Turned by a robot's waist drive, this link carries the upper arm; sizes run from the waist axis at the drive's output face, x forward, y left, z up. The output has a 97 mm spigot 3 high, with twelve M5 and a 5 mm dowel on a 72 mm circle, round a cable tube's 48 mm collar whose wires leave to the right; the arm's root, 110 wide and 87 in radius, pivots at x 22, z 156 between a reducer (142 mm flange seated at y 65, twelve M5 on 132) and a journal (133 mm spigot, flange seated at y −68, six M4 on 141). Just beyond ±170° it must meet a 20 mm wide block at x −117 to −136, z −13 to 10; torque peaks at 304 N m at the waist and 459 at the pivot, covers keep coolant out, and 300 are needed yearly.

Two drives, a bearing and the wiring meet here, so the link is a hollow fork, sand-cast in A356 with cores for the skirt and the cable chamber, then milled from four sides.

- **Gap of 113 mm.** It leaves 1.5 mm at each side of the arm's root. The left cheek is 11.5 mm thick, which gives the reducer's M5 8.5 mm of thread.
- **Floor of 9 mm on the waist drive.** Twelve M5 at 9 kN into steel hold 12 × 9 × 0.15 × 36 = 580 N m by friction, against 304.
- **Hatch of 83 mm in the saddle.** The heads of the floor screws span 80.5 mm, so they go in from above. A window in the right cheek lets the wires out.
- **Stop lug cast on.** At the skirt it is 23 mm wide and 21 high; 2.4 kN acting 20 mm out bends it to about 26 MPa.
- **Cheek edges milled to one smooth curve.** The covers' foam strip then lies in an even gap.

CAD program (build123d, mm):

```python
"""Shoulder. x and y run from the waist axis (J1), but z = 0 is the underside of the robot's foot, 234 mm below the waist drive's output face. J2 is the arm's pivot."""

import math
from typing import NamedTuple
from build123d import *

LEFT, RIGHT, UP, DOWN, FRONT, BACK = (0, 1, 0), (0, -1, 0), (0, 0, 1), (0, 0, -1), (1, 0, 0), (-1, 0, 0)
FAR = 700  # beyond any piece
J2_HEIGHT, J2_AHEAD = 390, 22
TRAVEL = {"J1": (-170, 170), "J2": (-97, 131), "J3": (-170, 45), "J4": (-170, 170), "J5": (-120, 120), "J6": (-360, 360)}
J2_XZ = (J2_AHEAD, J2_HEIGHT)
PITCH = {3: 0.5, 4: 0.7, 5: 0.8, 6: 1.0, 8: 1.25, 16: 1.5}
CLEARANCE = {3: 3.4, 4: 4.5, 5: 5.5, 6: 6.6, 8: 9}
COUNTERBORE = {3: 6, 4: 8, 5: 10, 6: 11, 8: 14}
LEAD_IN = 0.5
GASKET = 0.4
SEAM = 1  # beside an edge that stays as cast
UNDER = 0.02  # the hole that keeps a pin is reamed so much under size
ZERO_PIN = 3
KEY_W, KEY_NOSE, KEY_FLANGE, KEY_PLAY = 8, 24, 6, 0.1  # stop keys of J2 and J3: width, length of the nose, thickness of the flange, play in the cheek
KEY_SCREW = (10, 14)
BUFFER = 16
BUFFER_W = 7
BUFFER_GAP = 0.8
GROOVE_W = 9
RING_T, EARTH_WASHER = 1, {3: (3.2, 6, 0.4), 4: (4.3, 8, 0.5)}  # an earth point: one wire's ring terminal on a DIN 6798 washer
TUBE_RECESS = 2.2  # traps a cable tube's flange against the reducer
DRAFT = math.tan(math.radians(1))  # on foot, lugs and pads


class Holes(NamedTuple):
    """Like holes with their mouths at `at`, open toward `out`. size is the screw's, or the diameter of a plain or reamed hole."""
    kind: str  # clear, plain, reamed, tapped, tapped through
    at: list
    out: tuple
    size: float
    depth: float
    sink: float = 0  # height of the counterbore over the mouth


class Seat(NamedTuple):
    """A round recess or bore. One that fits has a lead-in; it is bored up to 100."""
    at: tuple
    out: tuple
    d: float
    depth: float
    fits: bool = False


class Stop(NamedTuple):
    """A key that is screwed through a cheek at radius r, at an angle from x toward z. Its nose carries a buffer at each end, and runs in a groove of the next link.
    Key and buffers come out together under the cover, with the joint left whole."""
    joint: str
    centre: tuple
    r: float
    angle: float
    face: float  # y of the next link's side
    cheek: tuple  # y of the cheek's inner and outer face
    reach: float  # of nose and buffers into the groove

    @property
    def plane(self):
        """z points out of the next link's side, x to the key's middle."""
        return facing(on_y(self.centre, self.face), LEFT if self.face > 0 else RIGHT, on_y(polar(1, self.angle), 0))

    @property
    def floor(self):
        return self.face - math.copysign(self.reach + 1, self.face)

    @property
    def holes(self):
        (outward, sideways), top = KEY_SCREW, abs(self.cheek[1] - self.face) + KEY_FLANGE
        return Holes("clear", [tuple(self.plane.from_local_coords((self.r + outward, s * sideways, top))) for s in (1, -1)], tuple(self.plane.z_dir), 6, KEY_FLANGE)

    @property
    def buffers(self):
        """The end faces of the nose, in the key's frame."""
        return [facing((*polar(self.r, s * self.span(KEY_NOSE / 2)), -self.reach / 2), (*polar(1, s * (90 + self.span((KEY_NOSE + BUFFER) / 2))), 0)) for s in (1, -1)]

    def span(self, length):
        return math.degrees(length / self.r)

    def shank(self, play=0):
        half = self.span(KEY_NOSE / 2 + BUFFER - BUFFER_W / 2)
        return arc_slot(self.r, -half, half, KEY_W + play)

    def slot(self):
        return Pos(*self.centre) * Rot(0, 0, self.angle) * self.shank(KEY_PLAY)

    def groove(self, wall=0):
        (start, end), beyond = TRAVEL[self.joint], self.span(KEY_NOSE / 2 + BUFFER + BUFFER_GAP - GROOVE_W / 2)
        return arc_slot(self.r, self.angle + start - beyond, self.angle + end + beyond, GROOVE_W + 2 * wall)


def facing(at, out, x=None):
    return Plane(at, x or (UP if out[0] else FRONT), out)


def ring(at, out, pcd, angles, start=0):
    """Points on a bolt circle: so many, evenly spaced, or at the angles listed."""
    angles = [start + 360 * k / angles for k in range(angles)] if isinstance(angles, int) else angles
    return [tuple(facing(at, out).from_local_coords(polar(pcd / 2, a))) for a in angles]


def polar(r, angle, centre=(0, 0)):
    return centre[0] + r * math.cos(math.radians(angle)), centre[1] + r * math.sin(math.radians(angle))


def on_y(xz, y):
    return xz[0], y, xz[1]


def at_y(points, y):
    return [on_y(p, y) for p in points]


def under(holes, kind, depth, between=0):
    """The holes of the next piece down that take the same screws."""
    return Holes(kind, [tuple(Vector(p) - Vector(holes.out) * (holes.depth + between)) for p in holes.at], holes.out, holes.size, depth)


def earth_points(faces, out, size=4):
    """Screws that each hold one ring terminal and its serrated washer on a bare, machined face."""
    stack = RING_T + EARTH_WASHER[size][2]
    return Holes("clear", [tuple(Vector(p) + Vector(out) * stack) for p in faces], out, size, stack)


class HollowUnit(NamedTuple):
    """Closed strain wave unit with a hollow input shaft; z = 0 is the flange's seat."""
    od: float
    flange: float
    pcd: float
    screw: int
    body: float
    below: float
    output_z: float
    input_z: float
    bore: float
    shaft: float
    output_d: float
    output_pcd: float
    input_d: float
    input_pcd: float
    input_screw: int


class HatUnit(NamedTuple):
    """Hat-type strain wave unit on a crossed roller bearing; z = 0 is the circular spline's face."""
    od: float
    length: float
    pcd: float
    screw: int
    spline_d: float
    spline_w: float
    spline_pcd: float
    spline_holes: int
    teeth_d: float
    race_d: float
    o_ring: tuple
    bore: float
    hub: tuple  # z of the wave generator's hub


J1_UNIT = HollowUnit(147, 11, 132, 5, 115, 32.5, 25, -39.5, 36, 44, 97, 72, 54, 45, 4)
J2_UNIT = HatUnit(142, 42, 132, 5, 110, 12, 100, 16, 81, 113, (116, 2), 19, (-9, 23.5))
OUTPUT_PILOT = 3
DOWEL_ANGLE = 15
DECK = 209
BOTTOM_PLATE_Z = 10
SHEET = 5
J1_ZERO = (0, 80)  # under the left shoulder cover
BRACKET_T = 1.5
BRACKET_SCREWS = [(9.5, -4.5), (9.5, 4.5)]
BRACKET_AT = {"base": facing((-22, -60, BOTTOM_PLATE_Z), UP, RIGHT), "window": facing((-6, -69.5, 277), LEFT, UP), "shoulder": facing((8, -68, 299), RIGHT),
              "stem": facing((-41, -41.5, 125), LEFT, BACK), "cheek": facing((-18, -60, 359), RIGHT), "elbow": facing((-10, 16, 32), RIGHT, DOWN),
              "forearm": facing((210, 43, 30), RIGHT)}
BRACKET_HOLES = {name: Holes("clear", [tuple(at.from_local_coords((*p, BRACKET_T))) for p in BRACKET_SCREWS], tuple(at.z_dir), 3, BRACKET_T)
                 for name, at in BRACKET_AT.items()}
BRACKET_HOLES |= {name: under(BRACKET_HOLES[name], "clear", BRACKET_T)._replace(out=RIGHT) for name in ("window", "stem")}  # their legs reach in through a window
SKIRT_R, SKIRT_Z, SHELF, SADDLE = 106, 210.5, 250, 291
SADDLE_SLOPE = [(-90, SADDLE), (-107, 288)]  # behind the covers
FLOOR_Z, FLOOR_T, FLOOR_PAD, HATCH, LID, LID_T = DECK + J1_UNIT.output_z, 9, 80, 83, 100, 3
FORK = 56.5
PLATE_Y = 68
CHEEK_R, CHEEK_REAR, CHEEK_FRONT, CHEEK_FILLET = 78, (-75, 230), (63, 60), 7.5  # a cheek's milled edge: radius about J2; x and blend of each flank; at the shelf
CHEEK_ROOT = (FORK, 87, [(-73, 390), (-85.5, 330), (-89, 280)], [(112, 242), (83, 260), (68.5, 292), (80, 324)])  # y, radius, rear edge, front edge
LUG = [(100, 221, 246, 13), (131, 225, 231, 5)]  # root and tip: x, bottom, top, half width
BOSS_WEBS = (0, 60, 120, 180, 175, -20)  # the way from each boss to the cover's wall
DOME_SCREWS = [polar(67, a, J2_XZ) for a in BOSS_WEBS[:4]]
SKIRT_SCREWS = [(-60, 327), (60, 316), (-47, 257), (54, 257)]
ROOT_HALF = 55
J2_UNIT_Y = 53
J2_CAP_T = 8
J2_STOP, J2_ZERO = Stop("J2", J2_XZ, 76, -150, ROOT_HALF, (FORK, PLATE_Y), 25), (74.5, 60)
J2_JOURNAL = (121, 133, 152, 12)  # bore, spigot, flange, flange thickness
J2_CAP_Y = J2_UNIT_Y + J2_UNIT.length + J2_CAP_T
JOG_Y, JOG_X, JOG_TOP, JOG_R = 73, 36, 352, 80.5  # the right cheek is set back under the J2 boss
JOG_FACE, JOG_PLATE = PLATE_Y + J2_JOURNAL[3], (JOG_X - 5, JOG_TOP + 10)  # y, and the rear and upper edge, of the plate behind it
COVER_BOSSES = {1: at_y(DOME_SCREWS, J2_CAP_Y) + at_y(SKIRT_SCREWS, PLATE_Y),
                -1: at_y(DOME_SCREWS, -JOG_FACE) + [on_y(p, -JOG_FACE if p[0] > JOG_X else -PLATE_Y) for p in SKIRT_SCREWS]}
J1_OUTPUT_HOLES = Holes("clear", ring((0, 0, FLOOR_Z + FLOOR_T), UP, J1_UNIT.output_pcd, 12), UP, 5, FLOOR_T)
J1_DOWEL_HOLE = Holes("reamed", ring((0, 0, FLOOR_Z), UP, J1_UNIT.output_pcd, [DOWEL_ANGLE]), DOWN, 5 - UNDER, FLOOR_T + 0.5)
LID_HOLES = Holes("clear", ring((0, 0, SADDLE), UP, 91, 4, 45), UP, 3, LID_T)
J2_CAP_HOLES = Holes("clear", ring(on_y(J2_XZ, J2_CAP_Y), LEFT, J2_UNIT.pcd, 12, 15), LEFT, 5, J2_CAP_T)
J2_JOURNAL_HOLES = Holes("clear", ring(on_y(J2_XZ, -PLATE_Y - 7), RIGHT, 141, 6, 30), RIGHT, 4, 7, 5)
SHOULDER_EARTH_HOLES = earth_points(at_y([(-34, 300), (-47, 300)], -PLATE_Y), RIGHT)
J2_SEAT_Y = J2_UNIT_Y + J2_UNIT.spline_w
SHOULDER_CUTS = {
    "lid recess": Seat((0, 0, SADDLE), UP, LID + 1, LID_T + GASKET),
    "output pilot": Seat((0, 0, FLOOR_Z - OUTPUT_PILOT), DOWN, J1_UNIT.output_d, OUTPUT_PILOT, True),
    "tube recess": Seat((0, 0, FLOOR_Z), DOWN, 56.5, TUBE_RECESS),
    "tube bore": Seat((0, 0, FLOOR_Z + TUBE_RECESS), DOWN, 48, FLOOR_T + 1, True),
    "earth screws": under(SHOULDER_EARTH_HOLES, "tapped", 7),
    "stop screws": under(J2_STOP.holes, "tapped through", PLATE_Y - FORK),
    "reducer seat": Seat(on_y(J2_XZ, PLATE_Y), LEFT, J2_UNIT.od, PLATE_Y - J2_SEAT_Y, True),
    "spline passage": Seat(on_y(J2_XZ, J2_SEAT_Y), LEFT, 118, J2_SEAT_Y - FORK + 1),
    "flange recess": Seat(on_y(J2_XZ, -JOG_FACE), RIGHT, J2_JOURNAL[2] + 0.4, J2_JOURNAL[3]),
    "journal bore": Seat(on_y(J2_XZ, -PLATE_Y), RIGHT, J2_JOURNAL[1], PLATE_Y - FORK + 1, True),
    "J1 screws": J1_OUTPUT_HOLES,
    "J1 dowel": J1_DOWEL_HOLE,
    "J1 zero": Holes("reamed", [(*J1_ZERO, SHELF - 7)], DOWN, ZERO_PIN, 7),
    "J2 zero": Holes("reamed", [on_y(polar(*J2_ZERO, J2_XZ), PLATE_Y)], LEFT, ZERO_PIN, PLATE_Y - FORK + 1.5),
    "lid screws": under(LID_HOLES, "tapped through", 7 - GASKET, GASKET),
    "reducer screws": under(J2_CAP_HOLES, "tapped through", J2_SEAT_Y - FORK, J2_UNIT.length - J2_UNIT.spline_w),
    "journal screws": under(J2_JOURNAL_HOLES, "tapped through", PLATE_Y - FORK),
    "left cover screws": Holes("tapped", COVER_BOSSES[1][4:], LEFT, 4, 8.5),
    "right cover screws": Holes("tapped", COVER_BOSSES[-1][4:], RIGHT, 4, 8.5),
    **{f"{name} bracket screws": under(BRACKET_HOLES[name], "tapped", 5.5) for name in ("window", "shoulder")}}


def side(y):
    """Sketches on it read (x, z); its normal points to the right."""
    return Plane((0, y, 0), FRONT, RIGHT)


def across(x):
    """Sketches on it read (z, -y); its normal points forward."""
    return Plane((x, 0, 0), UP, FRONT)


def slab(x=(-FAR, FAR), y=(-FAR, FAR), z=(-FAR, FAR)):
    return Solid.make_box(*(abs(b - a) for a, b in (x, y, z)), Plane((min(x), min(y), min(z))))


def rod(at, out, d, length):
    return Solid.make_cylinder(d / 2, length, facing(at, out))


def drum(xz, d, y0, y1):
    return rod(on_y(xz, min(y0, y1)), LEFT, d, abs(y1 - y0))


def prism(outline, y0, y1):
    """An outline in (x, z), drawn out across the link."""
    return Solid.extrude(side(y0) * outline, (0, y1 - y0, 0))


def polygon(*points):
    return Face(Wire.make_polygon(points))


def sketched(shape, at=(0, 0), **sizes):
    with BuildSketch() as sketch:
        with Locations(at):
            shape(**sizes)
    return sketch.face()


def rounded(at, width, height, radius):
    return sketched(RectangleRounded, at, width=width, height=height, radius=radius)


def arc_slot(r, start, end, width):
    return sketched(SlotArc, arc=Edge.make_circle(r, start_angle=start, end_angle=end), height=width)


def broken(profile, chamfer=0.4, mouths=None):
    """A lathe profile of (diameter, z), anticlockwise, as (radius, z) with its outside corners chamfered. mouths: what comes off the first and the last."""
    corners, out, (first, last) = [Vector(d / 2, z) for d, z in profile], [], mouths or (chamfer, chamfer)
    for before, corner, after, size in zip(corners[-1:] + corners, corners, corners[1:] + corners[:1], [first, *[chamfer] * (len(profile) - 2), last]):
        back, on = before - corner, after - corner
        if size and corner.X and on.cross(back).Z > 0 and min(back.length, on.length) > size + 1.1 * chamfer:
            out += [corner + back.normalized() * size, corner + on.normalized() * size]
        else:
            out.append(corner)
    return [(p.X, p.Y) for p in out]


def turned(profile, chamfer=0.4):
    return Solid.revolve(Plane.XZ * polygon(*broken(profile, chamfer)), 360, Axis.Z)


def tube(bore, d, z0, z1, chamfer=0.3):
    return turned([(bore, z0), (d, z0), (d, z1), (bore, z1)], chamfer)


def remove(*solids):
    add(list(solids), mode=Mode.SUBTRACT)


def drill_size(holes):
    """The drill ahead of a tap or reamer."""
    return round(holes.size - PITCH[holes.size], 2) if holes.kind == "tapped" else round(holes.size - 0.2, 1)


def drill_depth(holes):
    """How deep the drill's full diameter goes ahead of a tap or reamer in a blind hole."""
    return holes.depth + (2 * PITCH[holes.size] if holes.kind == "tapped" else 1)


def machine(*cuts):
    """Cuts seats and holes into the piece that is being built. Threads are drawn at their major diameter."""
    for cut in cuts:
        if isinstance(cut, Seat):
            steps, places = [(cut.d, -cut.depth), *([(cut.d, -LEAD_IN), (cut.d + 2 * LEAD_IN, 0)] if cut.fits else [(cut.d, 0)])], [cut.at]
        else:
            d, places = CLEARANCE[cut.size] if cut.kind == "clear" else cut.size, cut.at
            steps = [(d, -cut.depth), (d, 0)]
            if cut.kind == "tapped through":  # the tap runs on past the wall
                cut = cut._replace(kind="tapped", depth=cut.depth + 2 * PITCH[d])
                steps = [(d, -cut.depth), (d, 0)]
            if cut.kind in ("tapped", "reamed"):
                core = drill_size(cut)
                steps = [(core, -drill_depth(cut)), (core, -cut.depth), *steps]
            if cut.sink:
                steps += [(COUNTERBORE[cut.size], 0), (COUNTERBORE[cut.size], cut.sink)]
        cutter = turned([(0, steps[0][1]), *steps, (0, steps[-1][1])], 0)
        remove(*(facing(at, cut.out) * cutter for at in places))


def cheek_outline(r, rear, front, wall=0):
    """A cheek from the side: round over J2, full at the back, hollow at the front where the arm dips."""
    rear = [(x + wall, z) for x, z in rear]
    front = [(x - wall * lean, z) for (x, z), lean in zip(front, (2, 1.5, 1.2, 1.2))]
    start, *_, end = crown = [polar(r - wall, a, J2_XZ) for a in range(-25, 136, 20)]
    with BuildSketch() as outline:
        with BuildLine():
            for k in range(0, len(crown) - 1, 2):
                ThreePointArc(*crown[k:k + 3])
            Spline(end, *rear, tangents=(polar(1, 225), (0, -1)))
            Polyline(rear[-1], (rear[-1][0], 230), (front[0][0], 230), front[0])
            Spline(*front, start, tangents=(polar(1, 151), polar(1, 65)))
        make_face()
    return outline.face()


def saddle_scoop():
    """The ramp in front of the saddle, between the cheeks."""
    return Solid.extrude(across(100) * rounded((288, 0), 80, 2 * FORK - 9, 10), (-60, 0, 54))


def jog_room():
    return prism(polygon((JOG_X, 305), (92, 255), (120, 255), (120, JOG_TOP), (JOG_X, JOG_TOP)), -JOG_Y, -45)


def cheek_jog():
    return jog_room() - drum(J2_XZ, 2 * JOG_R, -90, -40)


def cheek_land(gap=0):
    """The milled edge of a cheek, on its shelf; with a gap, the land in its cover."""
    (x, z), (rear, full), (front, hollow), shelf, end = J2_XZ, CHEEK_REAR, CHEEK_FRONT, SHELF - SEAM + gap, SKIRT_R + 14
    nape, chin = math.degrees(math.acos((x - rear - full) / (full - CHEEK_R))), -math.degrees(math.acos((front + hollow - x) / (CHEEK_R + hollow)))
    crown = [polar(CHEEK_R + gap, a, J2_XZ) for a in (chin, 90, nape)]
    back, waist = (rear - gap, z - polar(full - CHEEK_R, nape)[1]), (front + gap, z + polar(CHEEK_R + hollow, chin)[1])
    with BuildSketch() as land:
        with BuildLine():
            RadiusArc(waist, crown[0], hollow - gap)
            ThreePointArc(*crown)
            RadiusArc(back, crown[2], full + gap)
            Polyline(back, (back[0], shelf), (-end, shelf), (-end, shelf - 20), (end, shelf - 20), (end, shelf), (waist[0], shelf), waist)
        make_face()
        fillet([v for v in land.vertices() if v.Y < shelf + 1 and abs(v.X) < SKIRT_R], CHEEK_FILLET - gap)
    return land.face()


def jog_plate(gap=0):
    """The part of the right cheek that stands out behind the jog."""
    rear, top, shelf = JOG_PLATE[0] - gap, JOG_PLATE[1] + gap, SHELF - SEAM + gap
    with BuildSketch() as outline:
        Polygon((0, shelf - 5), (FAR, shelf - 5), (FAR, top), (rear, top), (rear, shelf), (0, shelf), align=None)
        fillet(outline.vertices().sort_by_distance((rear, shelf))[0], 10.5 - gap)
        add(cheek_land(gap), mode=Mode.INTERSECT)
    return outline.face()


def stop_lug():
    def section(x, low, high, half):
        lean = 1.5 * DRAFT * half
        return Wire.make_polygon([(x, 0, low), (x, half, low + lean), (x, half, high - lean), (x, 0, high), (x, -half, high - lean), (x, -half, low + lean)])
    return Solid.make_loft([section(*sizes) for sizes in LUG], True)


def shoulder_skin(stock=0):
    flank, shelf = FORK - SEAM, SHELF - SEAM
    with BuildPart() as skin:
        add(prism(cheek_outline(*CHEEK_ROOT[1:]), -flank - stock, flank + stock) & slab(z=(0, SADDLE)))
        add(prism(polygon((0, shelf - 5), (0, SADDLE), *SADDLE_SLOPE, (SADDLE_SLOPE[1][0], shelf - 5)), -flank - stock, flank + stock))
        add(slab(z=(SKIRT_Z - stock, shelf)))
        remove(saddle_scoop())
        add([prism(cheek_land(stock), s * flank, s * (PLATE_Y + stock)) for s in (1, -1)])
        add(prism(jog_plate(stock), -FORK, -JOG_FACE - stock))
        add([slab(y=(s * flank, s * FAR), z=(shelf - 5, shelf + stock)) for s in (1, -1)])
        remove(slab(y=(-FORK, FORK), z=(SADDLE, FAR)), tube(2 * SKIRT_R, 4 * FAR, 0, SADDLE + 1, 0))
        add(stop_lug())
    return skin.solid()


def shoulder_rooms(stock=0):
    """The skirt over the J1 reducer, and the cable chamber with its hatch and its window to the right cover."""
    top, roof = FLOOR_Z + FLOOR_T - 1, SADDLE - 2 * SHEET
    with BuildPart() as skirt:
        add(rod((0, 0, SKIRT_Z - 10), UP, 2 * (SKIRT_R - 6), FLOOR_Z - SKIRT_Z + 10))
        add(tube(118, 2 * (SKIRT_R - 6), FLOOR_Z, FLOOR_Z + 2.5, 0))
        add([tube(130, 2 * (SKIRT_R - 6), FLOOR_Z, SHELF - 7, 0) & slab(y=(s * (FORK + 2), s * FAR)) for s in (1, -1)])
        remove(rod((0, 0, FLOOR_Z), DOWN, 118, OUTPUT_PILOT + stock))
    with BuildPart() as chamber:
        add(prism(polygon((-110, top), (92, top), (72, 258), (49, roof), (-110, roof)), -FORK + 5.5, FORK - 5.5))
        add(rod((0, 0, 0), UP, 2 * (SKIRT_R - 6), FAR), mode=Mode.INTERSECT)
        add(rod((0, 0, top + 5), UP, HATCH, 60))
        add(prism(rounded((0, 266), 56, 28, 12), -PLATE_Y - 10, -40))
        remove(rod((0, 0, FLOOR_Z), UP, FLOOR_PAD, FLOOR_T + stock))
    return skirt.solid(), chamber.solid()


with BuildPart() as shoulder:
    add(shoulder_skin())
    remove(cheek_jog(), *shoulder_rooms(), prism(J2_STOP.slot(), ROOT_HALF, PLATE_Y))
    machine(*SHOULDER_CUTS.values())

result = shoulder.part
```
